Two tyres carry and drive a small toy that climbs walls by suction. Each is pressed on the wall with 1.2 to 1.6 N, depending on the heading, and must pull 0.55 N without slipping on clean paint, tile or glass; a friction of 0.8 is assumed in the sums. They must leave no marks.

The rim is ABS, 16.6 mm across and 4 mm wide. Round its middle runs a bead 0.5 mm high, 1 mm wide at its foot and 0.5 mm at its top. The axle stands 10 mm from the wall. The tyre turns in a slot 4.8 mm wide. At stall the axle brings up to 40 mN m.

Fitted by hand without glue. Yearly need: 200,000.

Grip decides the material: soft silicone holds on smooth paint and glass and does not mark them. It is pressed in a two-part mould that opens at the tyre's middle, and is stripped off the core by stretching.

The axle's height sets 20 mm outside. Inside I make it 16.2 mm, 0.4 mm under the rim, so it sits with about 2.5% of stretch. A groove takes the rim's bead and keeps the tyre from walking off sideways. That leaves 1.9 mm of rubber, less over the bead.

Stretching pushes the tread out by about 0.16 mm; I count on the wall load to flatten it by as much.

The width of 4 mm matches the rim and leaves 0.4 mm to each side of the slot. The outer edges are rounded by 0.6 mm. The friction on real walls, above all dusty ones, is to be tested.

The part in build123d (millimetres):

```python
"""Tyre. As moulded. Stretched onto the rim, its tread stands 0.16 further out, which is as much as the suction flattens it."""

from build123d import *

WHEEL_D = 20
WHEEL_W = 4
RIM_D = 16.6
BEAD = 0.5
TYRE_STRETCH = 0.2

rim, half = RIM_D / 2 - TYRE_STRETCH, WHEEL_W / 2
profile = [(rim + BEAD, 0.25), (rim, BEAD), (rim, half), (WHEEL_D / 2, half)]
with BuildPart() as tyre:
    with BuildSketch(Plane.XZ) as section:
        Polygon(*[(r, -z) for r, z in profile], *reversed(profile), align=None)
        fillet(section.vertices().group_by(Axis.X)[-1], 0.6)
    revolve(axis=Axis.Z)

result = tyre.part
```
